- Carries a 220 mm ribbed belt in a wet, chilled vending cabinet. Datum: drive roller's axis and belt's middle; lengths run towards the idler.
- 30 mm rollers, 1,566 apart. The idler needs ±5 take-up. M5 screws hold their stubs, the drive roller's only behind; the belt pulls 100 N.
- Four cross bars, tops 19 below the axis, at 175, 495, 995 and 1,395; M5 at ±126. The belt returns over them.
- Gear motor in front: 10.5 mm boss, M4 at 32 and −14; its case runs from −20 to 40, and 17 above and below the axis. Its 4 mm lead crosses at 120.
- Front fence: M4 at 155, 385, 615, 795, 1,145 and 1,495, 4 above the axis.
- A post 117 in front at 704, and posts 121 behind at 66, 658, 704 and 1,566, have wider feet. The last has a 16 mm hole level with the axis, through which a key reaches the idler's rear screw.
- End walls at −40 and 1,600.
- Bottles of 0.54 kg fall 0.67 m on it.
- 200 a year.

The belt needs a flat table above, a free way back below, and two cheeks for its rollers. One folded hat section gives all three: 232 mm wide and 34 mm high, in 1.5 mm galvanised steel, coated after cutting. Inside the cheeks the 220 mm belt has 4.5 mm each side.

The top catches a bottle's 0.54 × 9.81 × 0.67 = 3.5 J through the belt. It is cut away for 30 mm either side of each roller axis, where the belt turns.

Feet 18 mm wide fold outward on to the cross bars, so the screws are reached from above. They are notched at the posts, and the front one under the motor too. The motor's case reaches 17 mm below the axis, but a whole foot's bend rises to 16 mm below it, so the case's edge would strike the bend by 0.4 mm and the motor couldn't lie flat. This foot and the lowest 5 mm of its cheek are therefore cut away from the bed's end to 45 mm past the drive roller's axis, which is 5 mm past the case.

The idler's holes are slots, 15.5 × 5.5 mm in both cheeks. Moved together they tension the belt; moved apart they track it. The motor's cheek has an 11 mm hole for its boss, and 5.4 mm holes take M4 clinch nuts.

CAD program (FreeCAD, mm):

```python
"""Conveyor bed, in the vehicle's axes: the brief's datum lies at x = 695, y = -291.2, z = 764. Its lengths run towards -x, its front is -y, and z is up."""

import math
import FreeCAD as App
import Part
from FreeCAD import Vector

STOP_Y = -448
LINER_Z = (735, 1695)
LINER_T = 0.8
SMALL_GROMMET = 8
MULLION = (25, 40, 2)
MULLION_X = -9.5
LANE = 90
LANES = (9, 6)
TRAY_X = (-440, 333)
SLIDE_T = 12.7
SLIDE_HOLES = (-158, 320)
POST = (25, 25, 1.5)
BED_W = 232
BED_T = 1.5
ROLLER_D = 30
DRIVE_ROLLER_X = 695
ROLLER_Z = 764
SLEEPER_X = (-700, -300, 200, 520)
BED_ENDS = (-900, 724)
FOOT = 18
BELT_LEAD_X = 575
SLEEPER = (20, 10, 272)
TAKE_UP = 5
FENCE_SCREWS = ((-800, -450, -100), (80, 310, 540))
FENCE_SCREW_Z = 768
SIDES = (1, -1)
TRAY_W = [n * LANE / 2 + 1 for n in LANES]  # half widths
RACK_POSTS = [(x + s * (w + SLIDE_T + POST[0] / 2), y) for x, w in zip(TRAY_X, TRAY_W) for s in (-1, 1) for y in SLIDE_HOLES]
MULLION_BACK = STOP_Y + MULLION[1]
BED_Y = (MULLION_BACK + LINER_T, MULLION_BACK + LINER_T + BED_W)  # the fences lie between mullion and bed
BELT_Y = sum(BED_Y) / 2
ROLLER_X, BED_Z = (DRIVE_ROLLER_X, RACK_POSTS[0][0]), LINER_Z[0] + SLEEPER[1]  # the idler lies in line with a post's key hole
MOTOR_SCREWS = [(ROLLER_X[0] + x, ROLLER_Z) for x in (-32, 14)]
BED_PITCH = BED_W + FOOT + 2
BED_HOLES = [(x, BELT_Y + s * BED_PITCH / 2) for x in SLEEPER_X for s in SIDES]
FENCE_HOLES = [(x, FENCE_SCREW_Z) for row in FENCE_SCREWS for x in row]


def outline(x, *corners):
    """A flat face at x through square corners (y, z), or (y, z, radius) where they are rounded."""
    points, ends, edges = [Vector(x, c[0], c[1]) for c in corners], [], []
    for k, (p, c) in enumerate(zip(points, corners)):
        a = (points[k - 1] - p).normalize()
        b = (points[(k + 1) % len(points)] - p).normalize()
        r = c[2] if len(c) > 2 else 0
        ends.append((p + a * r, p + (a + b) * (r * (1 - math.sqrt(0.5))), p + b * r, r))
    for (start, middle, end, r), following in zip(ends, ends[1:] + ends[:1]):
        if r:
            edges.append(Part.Arc(start, middle, end).toShape())
        edges.append(Part.LineSegment(end, following[0]).toShape())
    return Part.Face(Part.Wire(edges))


def holes(d, start, end, centres):
    """Cylinders along y from start to end; their centres are (x, z)."""
    return [Part.makeCylinder(d / 2, end - start, Vector(x, start, z), Vector(0, 1, 0)) for x, z in centres]


def block(x0, x1, y0, y1, z0, z1):
    return Part.makeBox(x1 - x0, y1 - y0, z1 - z0, Vector(x0, y0, z0))


def slot(x, z, w, h, start, end):
    """A slot w long and h high, along y from start to end."""
    r, c = h / 2, (w - h) / 2
    a, b = Vector(x - c, start, z - r), Vector(x + c, start, z - r)
    d, e = Vector(x + c, start, z + r), Vector(x - c, start, z + r)
    wire = Part.Wire([
        Part.LineSegment(a, b).toShape(),
        Part.Arc(b, Vector(x + c + r, start, z), d).toShape(),
        Part.LineSegment(d, e).toShape(),
        Part.Arc(e, Vector(x - c - r, start, z), a).toShape(),
    ])
    return Part.Face(wire).extrude(Vector(0, end - start, 0))


(y0, y1), low, top = BED_Y, BED_Z, ROLLER_Z + ROLLER_D / 2
section = outline(
    BED_ENDS[0],
    (y0 - FOOT, low),
    (y0 + BED_T, low, 2 * BED_T),
    (y0 + BED_T, top - BED_T, BED_T),
    (y1 - BED_T, top - BED_T, BED_T),
    (y1 - BED_T, low, 2 * BED_T),
    (y1 + FOOT, low),
    (y1 + FOOT, low + BED_T),
    (y1, low + BED_T, BED_T),
    (y1, top, 2 * BED_T),
    (y0, top, 2 * BED_T),
    (y0, low + BED_T, BED_T),
    (y0 - FOOT, low + BED_T),
)
bed = section.extrude(Vector(BED_ENDS[1] - BED_ENDS[0], 0, 0))

for x in ROLLER_X:
    bed = bed.cut(block(x - ROLLER_D, x + ROLLER_D, y0, y1, top - 2 * BED_T, top))  # the rollers' room
bed = bed.cut(block(MULLION_X - 38, MULLION_X + 38, y0 - FOOT, y0 + BED_T, low, low + 2 * BED_T + 2))
bed = bed.cut(block(ROLLER_X[0] - 45, ROLLER_X[0] + 45, y0 - FOOT, y0 + BED_T, low, low + 2 * BED_T + 2))  # the motor's case lies flat on the cheek, clear of the foot's bend
for x, y in RACK_POSTS[::2]:
    bed = bed.cut(block(x - 35, x + 35, y1 - BED_T, y1 + FOOT, low, low + 2 * BED_T + 2))

cuts = [slot(ROLLER_X[1], ROLLER_Z, 2 * TAKE_UP + 5.5, 5.5, y0, y1)]  # tensions and tracks the belt
cuts += holes(5.5, BELT_Y, y1, [(ROLLER_X[0], ROLLER_Z)])
cuts += holes(11, y0, BELT_Y, [(ROLLER_X[0], ROLLER_Z)])
cuts += holes(5.4, y0, BELT_Y, MOTOR_SCREWS + FENCE_HOLES)  # M4 clinch nuts
cuts += holes(SMALL_GROMMET, y0, y1, [(BELT_LEAD_X, ROLLER_Z)])
cuts += [Part.makeCylinder(5.5 / 2, BED_T, Vector(x, y, low)) for x, y in BED_HOLES]
for c in cuts:
    bed = bed.cut(c)

result = bed.removeSplitter()
Part.show(result)
```
